Twelve of these break concrete on the rotating, hammering disc of a sewer cutter. They wear out and are changed singly at the roadside. Heights count from the disc's face.

- Seat: a pocket 18 mm square and 2 mm deep, with corners of 3 mm radius.
- Screw: M10 from behind, tightened to 60 N m. Its end stands 9.8 to 11.8 mm above the face, depending on the place.
- Cutting edge: a bought carbide insert, 16 mm long, 12 mm high and 6 mm thick, with a roof-shaped top. Its edge should stand 35 to 40 mm high and lie along the direction of cutting.
- Loads on the edge: 25.1 kN straight down, or 6.4 kN sideways along the cut.
- Wet concrete, grit and sewage.
- 480 a year.

The seat gives the section: a shank 17.9 mm square, with 0.1 mm of play. Its corners are chamfered 3 mm to clear the pocket's radii, and the pocket keeps it from turning.

It is milled from 42CrMo4, which brazes well. The shank reaches 35 mm above the face. A slot 6.1 mm wide and 9 mm deep holds the carbide, whose edge then stands at 38 mm. A full blow puts 25.1 kN on 6 × 16 mm, or 261 MPa, which the steel bears even where brazing has softened it. Chamfers of 5 mm round the top let the carbide meet the work first.

Sideways, 6.4 kN × 38 mm bends the foot with about 315 MPa. The M10 thread is 16 mm deep, more than the longest screw reaches. Its drill hole stops 7.5 mm under the slot.

CAD program (OpenSCAD, mm):

```openscad
// Chisel tooth. Like all teeth: Z forward, X outward, Y the way it cuts.

$fn = 96;

SLIP = 0.1;  // play of a spigot or tooth in its seat
PITCH = [[5, 0.8], [6, 1], [8, 1.25], [10, 1.5], [12, 1.75], [24, 3]];  // ISO 261, coarse
TOOTH = 18;
TOOTH_CORNER = 3;
POCKET_DEPTH = 2;
CHISEL_H = 35;
CHISEL_POINT = 5;
CHISEL_TIP_W = 6;
CHISEL_TIP_SEAT = 9;
TOOTH_THREAD = 16;

SHANK = TOOTH - SLIP;
EPS = 0.01;


// A hole from the origin, down its Z.
module sunk(d, depth) {
    translate([0, 0, -depth])
        cylinder(d = d, h = depth + EPS);
}


// A blind tapped hole, drilled three pitches deeper than its thread.
module tapped(d, depth) {
    pitch = lookup(d, PITCH);
    sunk(d, depth);
    sunk(d - pitch, depth + 3 * pitch);
}


module tooth_outline() {
    hull() {
        square([SHANK, SHANK - 2 * TOOTH_CORNER], center = true);
        square([SHANK - 2 * TOOTH_CORNER, SHANK], center = true);
    }
}


// A square bar from the pocket's floor, its top edges chamfered to a point.
module pointed_bar() {
    top = SHANK - 2 * CHISEL_POINT;
    translate([0, 0, -POCKET_DEPTH])
        hull() {
            linear_extrude(POCKET_DEPTH + CHISEL_H - CHISEL_POINT)
                square(SHANK, center = true);
            linear_extrude(POCKET_DEPTH + CHISEL_H)
                square(top, center = true);
        }
}


module tooth() {
    difference() {
        intersection() {
            pointed_bar();
            translate([0, 0, -POCKET_DEPTH])
                linear_extrude(POCKET_DEPTH + CHISEL_H)
                    tooth_outline();
        }
        translate([0, 0, CHISEL_H])
            cube([CHISEL_TIP_W + SLIP, TOOTH, 2 * CHISEL_TIP_SEAT], center = true);
        translate([0, 0, -POCKET_DEPTH])
            rotate([180, 0, 0])
                tapped(10, TOOTH_THREAD);
    }
}

tooth();
```
